The cap guards a needle's point and is the handle for fitting it to a syringe. Zero is the rear face of the needle's polypropylene hub.

The hub has four ribs at 90 degrees. They span 5.6 mm at 4.6, tapering to 5.48 mm at 11.4, then step to 4.8 mm and end as wedges at 15.9. They thin from 0.85 to 0.65 mm. Between them the hub is 5.0 mm across at 8.1 and under 3 mm from 11.5. The 0.9 mm needle ends at 55.5 and may lean 0.5 mm; it must touch nothing.

The syringe's collar reaches 5.5; the pack allows 70 mm from zero, 10 mm across. At most 1.2 g.

It must pass 27 N of push and 100 N mm of twist, but pull off at 5 to 20 N. Fitted by machine at any roll; five years' storage, 55 °C, 50 million a year.

Pull and twist need separate features, since friction enough for 100 N mm would hold the cap at about 35 N.

- **Pull:** a ring bead, 5.43 mm across, is to snap over the rib crests into a groove, which the hub still lacks. On plain crests, which it would squeeze by 0.09 mm, I estimate 14 N new, to be tested, but perhaps 3.5 N after five years, below the 5 N asked. More squeeze won't mend that, since 5 N then takes 20 N new. So I've asked the hub's designer for a groove in the crests, 0.06 mm deep under the bead, from 8.6 to 9.8 and sloping out by 10.6. In it the bead rests slack, by 0.03 mm on the diameter, and each pull stretches it afresh, at an estimated 15 N, also to be tested. Without the groove the cap misses the 5 N.
- **Twist:** four splines between the ribs, with 60 degree wedge noses that turn the cap into line as it goes on.
- **Push:** a shoulder 4.5 mm inside the mouth lands on the rib steps and puts the mouth at 6.9, clear of the collar.

It is injection moulded in medical polypropylene, which lets the bead strip off the core at 2.4%. The long bore narrows from 4.1 to 3.3 mm as draft and leaves 1.24 mm round a centred point.

It is 55 mm long, and a shaft slimmer than the 8.2 mm collar keeps it near 1.0 g. Eight low ridges help the grip.

The part in CadQuery (millimetres):

```python
"""Cap, about Z. Here z = 0 is its mouth, 6.9 mm from the hub's rear face when seated; BARREL_L, RIB_STEP and crest() count from that face."""

import cadquery as cq
from math import cos, radians, sin, tan

BARREL_D, BARREL_END_D, BARREL_L = 5.8, 5.6, 4.6
RIBS, RIB_T, DRAFT = 4, 0.85, 0.5
RIB_STEP = 11.4
WEDGE_ANGLE = 60  # ribs and splines meet edge to edge, so the cap turns into line from any roll
TAPER = 2 * tan(radians(DRAFT))  # on the diameter
CAP_L, CAP_END_D, CAP_EDGE = 55.0, 5.8, 0.2
COLLAR_D, COLLAR_L = 8.2, 2.6
SLEEVE_D, SLEEVE_END_D, SLEEVE_END = 7.1, 6.9, 10.1
SHAFT_D, SHAFT_END_D, SHAFT_END = 6.4, 6.2, 38.2
RIDGES, RIDGE_W, RIDGE_H = 8, 1.1, 0.1
DIMPLE_D, DIMPLE_FLOOR_D, DIMPLE_DEPTH = 3.6, 3.0, 0.8
PIP_D, PIP_H = 0.6, 0.2  # what is left of the gate, down in the dimple
MOUTH_LEAD, SHOULDER, SOCKET_END, BORE_END = 0.5, 4.5, 8.4, 53.4
MOUTH_D, ENTRY_D = 6.4, 5.6
BEAD_START, BEAD_END, BEAD_RAMP = 2.0, 2.8, 0.4  # a ring bead, ramped both ways to lead the ribs in and to strip off its core
SQUEEZE = 0.09  # the bead is this much tighter than plain rib crests, on the diameter; in the groove asked of the hub it rests slack
SOCKET_D, SOCKET_END_D, NECK_END = 4.9, 4.83, 9.0
BORE_D, BORE_END_D, BORE_FILLET = 4.1, 3.3, 0.5
SPLINE_W, SPLINE_START = 0.8, 3.0
SPLINE_D, SPLINE_RAMP = 4.25, 2.1  # the ramp is so long that the mouth has centred the hub before the wedges meet
CAP_SEATED = RIB_STEP - SHOULDER


def radii(*points):
    """(diameter, z) points as the (radius, z) points of a half section."""
    return [(d / 2, z) for d, z in points]


def half_section(*points):
    """The closed half section through these (diameter, z) points."""
    return cq.Workplane("XZ").polyline(radii(*points)).close()


def corners(body, *points):
    """The round edges of a turned body at these (diameter, z) points."""
    return body.edges("%CIRCLE").filter(
        lambda e: any(abs(e.radius() - r) < 1e-3 and abs(e.Center().z - z) < 1e-3 for r, z in radii(*points))
    )


def crest(z):
    """The span of the ribs' high part at z."""
    return BARREL_END_D - TAPER * (z - BARREL_L)


def entry(z):
    """The cap's bore at z on either side of the bead, which guides the ribs' high part."""
    return ENTRY_D - TAPER * (z - MOUTH_LEAD)


def bead(z):
    """The bore of the cap's bead at z: it has the ribs' taper, and so bears along its length."""
    return crest(CAP_SEATED + z) - SQUEEZE


def wedge_end(body, waste):
    """Cuts a half section off a spline, swept up to either flank: the end is a wedge at every radius."""
    half = radians(WEDGE_ANGLE / 2)
    face = cq.Face.makeFromWires(waste.val())
    for side in (1, -1):
        sweep_way = cq.Vector(0, side * sin(half), cos(half))
        body = body.cut(cq.Workplane(obj=cq.Solid.extrudeLinear(face, sweep_way * (1.5 * RIB_T))))
    return body


dimple_floor = CAP_L - DIMPLE_DEPTH
pip_top = dimple_floor + PIP_H
ramp_start, ramp_end = BEAD_START - BEAD_RAMP, BEAD_END + BEAD_RAMP

# Four drafted splines, which turn the hub by its ribs; each nose rises from the wall as a wedge
spline = (
    cq.Workplane("XY", origin=((SPLINE_D + BARREL_D) / 4, 0, SPLINE_START))
    .rect((BARREL_D - SPLINE_D) / 2, SPLINE_W)
    .extrude(NECK_END - SPLINE_START, taper=-DRAFT)
)
waste = half_section((MOUTH_D, 0), (MOUTH_D, SPLINE_START), (BARREL_D, SPLINE_START),
                     (BORE_D, SPLINE_START + SPLINE_RAMP), (BORE_D, 0))
spline = wedge_end(spline, waste)

# Low grip ridges with rounded corners
ridge = (
    cq.Workplane("XZ", origin=(0, -SOCKET_D / 2, SHAFT_END / 2))
    .rect(RIDGE_W, SHAFT_END)
    .extrude(COLLAR_D / 2)
    .edges("|Y")
    .fillet(RIDGE_W / 3)
)
ridges = ridge
for k in range(1, RIDGES):
    ridges = ridges.union(ridge.rotate((0, 0, 0), (0, 0, 1), k * 360 / RIDGES))
ridges = ridges.intersect(
    half_section((0, SLEEVE_END), (SHAFT_D + 2 * RIDGE_H, SLEEVE_END),
                 (SHAFT_END_D + 2 * RIDGE_H, SHAFT_END), (0, SHAFT_END))
    .revolve(360, (0, 0, 0), (0, 1, 0))
)

# Collar, sleeve, shaft and the closed end with its dimple
outside = half_section(
    (0, 0), (COLLAR_D, 0), (COLLAR_D, COLLAR_L), (SLEEVE_D, COLLAR_L), (SLEEVE_END_D, SLEEVE_END),
    (SHAFT_D, SLEEVE_END), (SHAFT_END_D, SHAFT_END), (CAP_END_D, CAP_L), (DIMPLE_D, CAP_L),
    (DIMPLE_FLOOR_D, dimple_floor), (PIP_D, dimple_floor), (PIP_D, pip_top), (0, pip_top),
).revolve(360, (0, 0, 0), (0, 1, 0))
outside = corners(outside, (COLLAR_D, COLLAR_L), (SLEEVE_D, COLLAR_L), (CAP_END_D, CAP_L), (DIMPLE_D, CAP_L),
                  (DIMPLE_FLOOR_D, dimple_floor)).fillet(CAP_EDGE)

# Lead-in, entry with its bead, shoulder, the socket for the low ribs, a neck, and the long bore
bore = half_section(
    (0, 0), (MOUTH_D, 0), (ENTRY_D, MOUTH_LEAD), (entry(ramp_start), ramp_start), (bead(BEAD_START), BEAD_START),
    (bead(BEAD_END), BEAD_END), (entry(ramp_end), ramp_end), (entry(SHOULDER), SHOULDER),
    (SOCKET_D, SHOULDER), (SOCKET_END_D, SOCKET_END), (BORE_D, NECK_END), (BORE_END_D, BORE_END), (0, BORE_END),
).revolve(360, (0, 0, 0), (0, 1, 0))
bore = corners(bore, (BORE_END_D, BORE_END)).fillet(BORE_FILLET)

cap = outside.union(ridges).cut(bore)
for k in range(RIBS):
    cap = cap.union(spline.rotate((0, 0, 0), (0, 0, 1), k * 360 / RIBS))

result = cap
```
